- Mounts one throwing wheel's motor on the arm of a ball robot's head, and lets the gap between two opposed wheels be set.
- Datum: the wheel's axis, seen from the motor; angles run anticlockwise from the shot's direction, 90° points away from the ball.
- Motor: 158 g, boss 13 mm, two M3 threads 12.5 mm from the axis at 0° and 180°, air holes of 5 mm at 90° and 270°.
- Arm: flat seat on the ball's side only, M3 threads at 31.5 mm radius, 200° and 290°. The wheel must shift 1 mm each way along the 90° line.
- Motor cover: flange 55 mm across, M3 screws at 29.5 mm, 150° and 330°.
- Wheel guard: M3 screws from the wheel's side at 30 mm, 45° and 115°.
- Load: 0.05 N·m, and shaking at up to 123 Hz.
- Two per robot, 6,000 a year.

Everything here can bolt to one flat sheet, from either side, so the part is a laser-cut disc with no bends. DC01 steel, 3 mm thick, is stiff for its size and gives M3 six turns of thread, so cover and guard screw straight into it without nuts. It is powder-coated with the centre hole and the four threads plugged: a coat of 0.08 mm would narrow the 13.1 mm hole to 12.94 mm, too tight for the motor's 13 mm boss, and clog the threads.

The disc is 74 mm across, enough to leave metal outside the screws at 31.5 mm radius. A 13.1 mm hole centres the motor's boss, and two 5 mm holes keep its air openings free.

The arm's two screws pass through slots, 5.4 x 3.4 mm, that run along the 90° line. They give the 1 mm of travel each way, and both wheels together change the gap by up to 2 mm either side of the middle. Motor torque hardly loads the screws: they stand 44.5 mm apart, and 0.05 / 0.0445 is 1.1 N on each.

The part in CadQuery (millimetres):

```python
"""Motor plate."""

import math
import cadquery as cq

CLEAR = {2.2: 2.5, 2.9: 3.2, 3: 3.4, 3.5: 4, 4: 4.5, 5: 5.5, 6: 6.6}
MOTOR_PLATE_D = 74
MOTOR_PLATE_T = 3
MOTOR_HOLES = [(-12.5, 0), (12.5, 0)]
MOTOR_VENTS, MOTOR_VENT_D = [(0, -12.5), (0, 12.5)], 5  # air for the motor's fan
GAP_TRAVEL = 1  # each motor slides so far both ways: gap 35 to 39


def polar(radius, *angles):
    return [(radius * math.cos(math.radians(a)), radius * math.sin(math.radians(a))) for a in angles]


ARM_SCREWS, CAP_SCREWS, BACK_SCREWS = polar(31.5, 200, 290), polar(29.5, 150, 330), polar(30, 45, 115)

plate = (
    cq.Workplane("XY")
    .circle(MOTOR_PLATE_D / 2)
    .extrude(MOTOR_PLATE_T)
    .faces(">Z")
    .workplane(origin=(0, 0, 0))
    .hole(13.1)
    .pushPoints(MOTOR_HOLES)
    .hole(CLEAR[3])
    .pushPoints(MOTOR_VENTS)
    .hole(MOTOR_VENT_D)
    # slots that set the gap between the wheels
    .pushPoints(ARM_SCREWS)
    .slot2D(CLEAR[3] + 2 * GAP_TRAVEL, CLEAR[3], 90)
    .cutThruAll()
    .pushPoints(CAP_SCREWS + BACK_SCREWS)
    .hole(3)
)

result = plate
```
